The upper end of a wheel damper needs an anchorage under a vehicle's deck. Taking the damper's screw axis as datum, the deck's flat underside lies 47 mm above it, and the face of an upright steel rib 77 mm to one side; both can be welded to. The damper hangs on a shoulder screw with an M16 thread 22 mm long, and its centre line runs 15 mm in front of the face that the screw's shoulder bears on. It pulls and pushes with up to 3 kN at every bump, and its lower end rides 22 mm up and down from mid-travel, which tilts the damper by only 0.1°. The eye is 44 mm across. Production needs 80 a year.

Deck and rib meet in a corner, so the simplest anchorage is a flat plate standing in it and welded to both. The outline is 107 × 77 mm, with its free edges 30 mm from the screw's axis and a 25 mm radius at the free corner. The corner toward deck and rib is cut off by 12 mm to clear the seam between them.

The screw sets the thickness. It threads straight into the plate, and 20 mm gives M16 one and a quarter diameters of thread with no nut to reach behind.

That thickness also deals with the offset. The damper pulls 25 mm from the plate's middle, which is 75 Nm at 3 kN. On the 95 mm along the deck alone that bends the plate with 12 MPa, low enough for a load that never stops reversing. It is laser-cut from S355, then drilled and tapped.

CAD program (build123d, mm):

```python
"""Damper lug. It hangs in the corner of deck and spring rib, drawn with y up and x toward the rib; the damper's screw is at the origin, along z."""

from build123d import *

DECK_Z, DECK_T = 600, 8
WEB_T = 6
SNIPE = 12
RIB_V = 70
WHEEL_R = 240
ARM_T = 20
DAMPER_V = -150
DAMPER_L = 305
DAMPER_LUG_R = 30
UNDER_DECK = DECK_Z - DECK_T


def round_holes(points, diameter):
    """Holes in the sketch that is being drawn."""
    with Locations(*points):
        Circle(diameter / 2, mode=Mode.SUBTRACT)


def outline(points, plane=Plane.XY):
    """A closed outline; a point's third number is the radius of that corner."""
    with BuildSketch(plane) as sketch:
        with BuildLine():
            Polyline(*[p[:2] for p in points], close=True)
        make_face()
        for p in points:
            if len(p) > 2:
                fillet(sketch.vertices().sort_by_distance((*p[:2], 0))[0], p[2])
    return sketch.sketch


r, rib, deck = DAMPER_LUG_R, -DAMPER_V - RIB_V - WEB_T / 2, UNDER_DECK - WHEEL_R - DAMPER_L
with BuildPart() as part:
    with BuildSketch():
        add(outline([(-r, -r, r - 5), (rib, -r), (rib, deck - SNIPE), (rib - SNIPE, deck), (-r, deck)]))
        round_holes([(0, 0)], 16)
    extrude(amount=ARM_T / 2, both=True)

result = part.part
```
